Below a robot's deck hangs the housing of its turret bearing. Datum: the deck's underside, depths downward, angles from straight ahead, positive to the robot's left.

The deck's eight M6 screws come down on a 150 mm circle from 22.5°. The crossed roller bearing is 55 x 120 x 15; its fixed inner ring, 85 mm outside, has its lower face at 6.7 and eight M5 threads on a 65 mm circle from 0°. The outer ring turns inside a seal of 120 x 135 x 7. A 32 mm spindle passes through the middle.

The drive bolts on from below with M5 on a 150 mm circle at -45°, 45°, 90° and 180°. A screw head on the outer ring, 8.5 mm wide, on a 105 mm circle at 22.5°, reaches down to 10.3; it must meet a stop just past 130° either way, with up to 105 N m. The arm brings 175 N m and 270 N. The hull leaves 89 mm of radius. 80 a year.

A cup turned from 6061 holds bearing and seal on one axis. It is 165 mm across and 14.7 mm deep. The seal is pressed into a 135 mm bore, which leaves a 15 mm wall for the M6 threads.

In the middle a 78 mm seat stands 1 mm above the cup's floor, so only the inner ring touches and the outer ring turns free. A 3 mm high pilot centres the ring. Eight countersunk M5 screws hold it from below; 175 N m loads the worst with 4 x 175 / (8 x 0.065) = 1.35 kN.

The stop is a milled groove, 10 mm wide and 3.5 mm deep, which ends nearly 4° past the working range. At 105 N m the head presses its end with 2 kN over 8.5 x 2.6 mm, or 90 MPa, well under yield.

The drive's threads enter from below midway between angles used from above, so the deep holes never meet. A 38 mm hole clears the spindle.

The part in CadQuery (millimetres):

```python
"""Turret cup. Hangs under the deck and carries the bearing's inner ring.

Z is the height above the floor, with the deck's underside at 199.2; X points straight ahead and Y to the left, from the turret's axis.
"""

import math
import cadquery as cq

LEAD_IN = 0.5  # chamfer on seats and shaft ends
SLIP = 0.04  # what a slip fit takes off the shaft
COARSE = {2: 0.4, 2.5: 0.45, 3: 0.5, 4: 0.7, 5: 0.8, 6: 1, 8: 1.25, 10: 1.5, 12: 1.75}  # ISO 261 pitches
CORE = {2: 1.6, 2.5: 2.05, 3: 2.5, 4: 3.3, 5: 4.2, 6: 5, 8: 6.8, 10: 8.5, 12: 10.2}  # tap drills
CLEAR = {2: 2.4, 2.5: 2.9, 3: 3.4, 4: 4.5, 5: 5.5, 6: 6.6, 8: 9, 10: 11, 12: 12.5}  # clearance holes, to ISO 273 up to M10
RIM_TOP = 198
GASKET_FITTED = 1.2
DECK_Z = RIM_TOP + GASKET_FITTED
TURRET_RANGE = (-130, 130)
SLEW, SLEW_Z, SLEW_SPLIT, SLEW_CIRCLES = (55, 120, 15), 192.5, 85, (65, 105)  # crossed roller bearing
SLEW_SEAL = (120, 135, 7)
STOP_GROOVE = (10, 3.5)
STOP_OVERRUN = 3
CUP_D, CUP_Z, CUP_CIRCLE = 165, 184.5, 150
MOUNT_SCREWS = [(CUP_CIRCLE / 2 * math.cos(math.radians(a)), CUP_CIRCLE / 2 * math.sin(math.radians(a))) for a in (-45, 45, 90, 180)]
SPINDLE_D = 32


def polar(r, angle):
    return r * math.cos(math.radians(angle)), r * math.sin(math.radians(angle))


def turned(*corners):
    """Revolves a section about Z. Its corners are (diameter, z), or (diameter, z, chamfer)."""
    spots = [cq.Vector(c[0] / 2, c[1]) for c in corners]
    points = []
    for i, corner in enumerate(corners):
        if len(corner) == 3:
            for neighbour in (spots[i - 1], spots[(i + 1) % len(spots)]):
                points.append(spots[i] + (neighbour - spots[i]).normalized() * corner[2])
        else:
            points.append(spots[i])
    return cq.Workplane("XZ").polyline(points).close().revolve(360, (0, 0), (0, 1))


def tap(places, m, depth):
    """Blind threads; the tap drill goes two pitches deeper."""
    return places.cboreHole(CORE[m], m, depth, depth + 2 * COARSE[m])


well = SLEW_Z - 1
cup = turned((SPINDLE_D + 6, CUP_Z, LEAD_IN), (CUP_D, CUP_Z, 1), (CUP_D, DECK_Z, LEAD_IN), (SLEW_SEAL[1], DECK_Z, 1), (SLEW_SEAL[1], well), (SLEW_SPLIT - 7, well),
             (SLEW_SPLIT - 7, SLEW_Z), (SLEW[0] - SLIP, SLEW_Z), (SLEW[0] - SLIP, SLEW_Z + 3, LEAD_IN), (SPINDLE_D + 6, SLEW_Z + 3))

# Stop groove
first, last = 22.5 + TURRET_RANGE[0] - STOP_OVERRUN, 22.5 + TURRET_RANGE[1] + STOP_OVERRUN
middle = (first + last) / 2
r_in, r_out = (SLEW_CIRCLES[1] - STOP_GROOVE[0]) / 2, (SLEW_CIRCLES[1] + STOP_GROOVE[0]) / 2
groove = (
    cq.Workplane("XY", origin=(0, 0, well))
    .moveTo(*polar(r_out, first))
    .threePointArc(polar(r_out, middle), polar(r_out, last))
    .tangentArcPoint(polar(r_in, last), relative=False)
    .threePointArc(polar(r_in, middle), polar(r_in, first))
    .tangentArcPoint(polar(r_out, first), relative=False)
    .close()
    .extrude(-STOP_GROOVE[1])
)
cup = cup.cut(groove)

# Deck screws
deck = cq.Workplane("XY", origin=(0, 0, DECK_Z))
cup = tap(cup.copyWorkplane(deck).polarArray(CUP_CIRCLE / 2, 22.5, 360, 8), 6, 10.8)

# From below, where the workplane's y points to -Y
underside = cq.Workplane(cq.Plane((0, 0, CUP_Z), (1, 0, 0), (0, 0, -1)))
cup = tap(cup.copyWorkplane(underside).pushPoints([(x, -y) for x, y in MOUNT_SCREWS]), 5, 9)

# Clearance holes for ISO 10642 heads
cup = cup.copyWorkplane(underside).polarArray(SLEW_CIRCLES[0] / 2, 0, 360, 8).cskHole(CLEAR[5], 2.24 * 5, 90)

result = cup
```
